Water drips on a pallet shuttle's battery door, and the bay below must stay dry. Design the surround that carries the door's seal under the 3 mm top cover; 200 a year. The datum is the battery's centre, (across, along), in mm.

The cover's opening is 205 wide and runs from -235 to 200 along, with 5 mm corners. The closed door's underside is level with the cover's. The seal is foam tape, 6 wide and 3 thick, to be squeezed by a third. The battery, 190 x 380, lifts out through the surround.

Screws that hold the door's hinges pass through at 214.5 along: M5 at ±40 and ±70. Those of the lock's ledge pass at -246: M4 at ±45. Both pull upward when the door is locked.

Frame parts nearby leave -110 to +112 across and -260 to +222 along.

The seal's squeeze fixes the section. The closed door is level with the surround's top face, so a rebate 2 mm deep presses the 3 mm foam to 2 mm, a third. In 5 mm aluminium that leaves a 3 mm floor under the foam.

The rebate follows the cover's opening, 205 x 435 mm. Inside it, the clear opening is 6 mm smaller all round, 193 x 423 mm. The battery passes with 1.5 mm at each side, close but enough for a straight lift.

Outside, the frame measures 218 x 478 mm. It laps the cover by 6.5 mm along the sides, enough for a bead of sealant, and by over 20 mm at the ends, where the hinge and ledge screws clamp it. The profile is laser-cut from 5052 sheet and the rebate routed. One closed ring has no corner joints to leak.

The part in build123d (millimetres):

```python
"""Hatch frame. Bonded under the cover with sealant, and clamped by the screws of hinges and ledge; its rebate carries the lid's gasket."""

from build123d import *

SEAM = 1  # round covers, lid and end panels
HATCH_W, HATCH_Y, HATCH_R = 205, (-235, 200), 5
HATCH_FRAME_W, HATCH_FRAME_Y, HATCH_FRAME_T = 218, (-257, 221), 5  # under the cover, all round the hatch
GASKET_W = 6
GASKET_REBATE = 2
HINGE_X = 55
HINGE_PITCH = 30
HINGE_Y = HATCH_Y[1] - SEAM / 2
LEDGE, LEDGE_LAP, LEDGE_SCREW = (120, 30, 8), 8, (45, -4)
LEDGE_Y = HATCH_Y[0] + LEDGE_LAP - LEDGE[1] / 2
CLEAR = {3: 3.4, 4: 4.5, 5: 5.5, 6: 6.6, 8: 9, 10: 11}
HINGE_HOLES = [s * HINGE_X + t * HINGE_PITCH / 2 for s in (-1, 1) for t in (-1, 1)]
HATCH_HOLES = {5: [(u, HINGE_Y + HINGE_PITCH / 2) for u in HINGE_HOLES], 4: [(s * LEDGE_SCREW[0], LEDGE_Y + LEDGE_SCREW[1]) for s in (-1, 1)]}


def holes(d, places):
    """Holes right through the part in hand."""
    with Locations(*places):
        Hole(d / 2)


def hatch_outline(inset=0.0):
    """The battery's hatch, about x = 0, less an inset all round."""
    with BuildSketch() as outline:
        with Locations((0, sum(HATCH_Y) / 2)):
            RectangleRounded(HATCH_W - 2 * inset, HATCH_Y[1] - HATCH_Y[0] - 2 * inset, max(HATCH_R - inset, 2))
    return outline.sketch


rebate, opening = hatch_outline(), hatch_outline(GASKET_W)
with BuildPart() as frame:
    with BuildSketch():
        with Locations((0, sum(HATCH_FRAME_Y) / 2)):
            RectangleRounded(HATCH_FRAME_W, HATCH_FRAME_Y[1] - HATCH_FRAME_Y[0], HATCH_R)
        add(opening, mode=Mode.SUBTRACT)
    extrude(amount=HATCH_FRAME_T)
    with BuildSketch(Plane.XY.offset(HATCH_FRAME_T)):
        add(rebate)
    extrude(amount=-GASKET_REBATE, mode=Mode.SUBTRACT)
    for size, places in HATCH_HOLES.items():
        holes(CLEAR[size], places)

result = frame.part
```
